Seal for the lid of a cast terminal box on a motor, IP54, in a dusty hall. Box rim and lid are 83.6 mm square with 6 mm corners. The rim is about 3 mm wide on three sides and wider on the fourth; bosses in its corners reach inward to 31 mm from the centre. M4 screws go through on a 71 mm square. Electricians open the lid at services and put the same seal back. The joint is allowed 0.5 mm. Warm, no oil. Quantity: 2,000 a year.

The seal must survive being lifted off and laid back, so it can't be a thin string of rubber. I cut one closed frame from 0.6 mm EPDM on a steel-rule die; it squeezes to 0.5 mm.

Its straight sides are 4.6 mm wide, more than the 3 mm rim on three sides. There the surplus lies inward. The holes let the frame sit up to 0.25 mm out of place: the side it moves toward stays fully covered, and the opposite side bares 0.25 mm of the rim's outer edge, which still leaves over 2.5 mm of rim under rubber.

The corners widen to blocks of about 17.6 mm, which cover the screw bosses completely. Their 4.5 mm holes locate the frame on the four screws. The outside matches the 83.6 mm square, so no more than the 0.25 mm of play can stick out past the rim: a ledge that may hold a little dust but gives fingers no grip to pull.

The model, in CadQuery:

```python
"""Lid gasket."""

import cadquery as cq

GASKET_FREE = 0.6
CLEAR = {3: 3.4, 4: 4.5, 5: 5.5, 6: 6.6, 8: 9, 10: 11}
BOX = 84
BOX_R = 6
BOX_WALL = 2.8
LID_SCREWS = 71
LID_INSET = 2
LID_CORNER = 15


def lid_crown(inset, height):
    side = BOX - 2 * inset
    corner = 2 * (LID_CORNER + inset - LID_INSET)
    corners = cq.Workplane("XY").rarray(BOX, BOX, 2, 2).rect(corner, corner).extrude(height)
    return cq.Workplane("XY").rect(side, side).extrude(height).cut(corners).edges("|Z").fillet(4)


gasket = (
    cq.Workplane("XY")
    .rect(BOX - 0.4, BOX - 0.4)
    .extrude(GASKET_FREE)
    .edges("|Z")
    .fillet(BOX_R)
    .cut(lid_crown(LID_INSET + BOX_WALL, GASKET_FREE))
)
screws = cq.Workplane("XY").rarray(LID_SCREWS, LID_SCREWS, 2, 2).circle(CLEAR[4] / 2).extrude(GASKET_FREE)

result = gasket.cut(screws)
```
